Design the middle support for an 8 mm axle that carries two rollers in a pool robot. With the axle's centre as datum, a plastic rib of the hood runs parallel to the axle above it; a notch in the rib's lower edge, 4.2 mm wide at its mouth and 4.0 mm at its top, ends 69 mm up, where the rib is 2.3 mm thick, growing to 2.45 mm 7 mm higher. The rollers' 15 mm bush flanges face each other 9.6 mm apart and their end discs 11.6 mm apart. The support takes 85 N upward when the soaked machine is set down, must hold the axle in place during assembly, and 40,000 a year are needed.

The load is small, 85 N, but the room between the turning discs is narrow, so the strut is a flat blade 3.6 mm thick and at least 18 mm wide. That gives 1.3 MPa in compression. It fits the notch with 0.2 to 0.3 mm on each side, and the notch keeps it from sliding along the axle.

Its top is a fork with a 2.36 mm slot. The slot slips on at the rib's thin edge and pinches as the rib thickens, so the axle hangs in place before its ends are fixed. The slot's bottom, 69 mm above the axle, takes the load on 2.3 x 3.6 mm, about 10 MPa, and its mouth flares to 4.6 mm.

Round the axle, a 14.5 mm hub is 9.2 mm long. It keeps the bushes from walking out and leaves 0.2 mm at each flange. The bore is 8.25 mm. Acetal slides well against the bushes, and the shape parts in its middle plane.

The model, in FreeCAD:

```python
"""Axle strut. The origin is the axle's centre, z runs along the axle and y points up. AXLE_Z and STRUT_SEAT are heights above the floor."""

import math
import FreeCAD as App
import Part
from FreeCAD import Vector

DRAFT, FINE = 1, 0.6  # degrees: on the blade's edges and slot; on the hub. The bore is straight
AXLE_Z = 53
AXLE_D = 8
TUBE_X = (8.7, 160.7)
FLANGE_T = 2.9
BUSH_T = 1
STRUT_D, STRUT_T, STRUT_HUB, STRUT_SEAT = 28, 3.6, 14.5, 122
STRUT_FORK = 2.36  # it pinches the hood's rib, and holds the axle until its ends are fixed


def lean(height, angle=DRAFT):
    return abs(height) * math.tan(math.radians(angle))


def mirrored(points):
    """The right half of an outline, followed by its left half."""
    return [*points, *[(-a, b) for a, b in reversed(points)]]


def inset(points, distance):
    """The corners of a counterclockwise outline, with each side moved inward by the distance."""
    corners = [Vector(a, b, 0) for a, b in points]
    moved = []
    for i, corner in enumerate(corners):
        before = (corner - corners[i - 1]).normalize()
        after = (corners(i + 1) if callable(corners) else corners[(i + 1) % len(corners)]) - corner
        after.normalize()
        n1, n2 = Vector(-before.y, before.x, 0), Vector(-after.y, after.x, 0)
        shift = (n1 + n2) * (distance / (1 + n1.dot(n2)))
        moved.append((corner.x + shift.x, corner.y + shift.y))
    return moved


def prism(points, height, angle=DRAFT):
    """The outline, drawn at z = 0 and raised to the height. Its walls lean in by the angle."""
    low = [Vector(a, b, 0) for a, b in points]
    top = [Vector(a, b, height) for a, b in inset(points, lean(height, angle))]
    loops = [low, top]
    for i in range(len(low)):
        j = (i + 1) % len(low)
        loops.append([low[i], low[j], top[j], top[i]])
    faces = [Part.Face(Part.makePolygon([*loop, loop[0]])) for loop in loops]
    return Part.makeSolid(Part.makeShell(faces))


def post(d, z0, z1, angle=FINE):
    """A boss, d across at z0, that narrows toward z1 by the angle."""
    return Part.makeCone(d / 2, d / 2 - lean(z1 - z0, angle), z1 - z0, Vector(0, 0, z0))


hub, high = TUBE_X[0] - FLANGE_T - BUSH_T - 0.2, STRUT_SEAT - AXLE_Z

# The disc's seam is turned into the stem
disc = post(STRUT_D, 0, STRUT_T / 2, DRAFT).rotated(Vector(0, 0, 0), Vector(0, 0, 1), 90)
stem = prism(mirrored([
    (9, 0), (11, high + 6), (9, high + 8),
    (2.3, high + 8), (STRUT_FORK / 2, high + 7), (STRUT_FORK / 2, high),
]), STRUT_T / 2)
half = disc.fuse(stem).removeSplitter()
half = half.fuse(post(STRUT_HUB, STRUT_T / 2, hub)).removeSplitter()
strut = half.fuse(half.mirror(Vector(0, 0, 0), Vector(0, 0, 1))).removeSplitter()

strut = strut.cut(Part.makeCylinder((AXLE_D + 0.25) / 2, 2 * hub, Vector(0, 0, -hub)))
chamfer = Part.makeCone((AXLE_D + 0.25) / 2, (AXLE_D + 1.25) / 2, 0.5, Vector(0, 0, hub - 0.5))
strut = strut.cut(chamfer)
strut = strut.cut(chamfer.mirror(Vector(0, 0, 0), Vector(0, 0, 1)))

result = strut.removeSplitter()
Part.show(result)
```
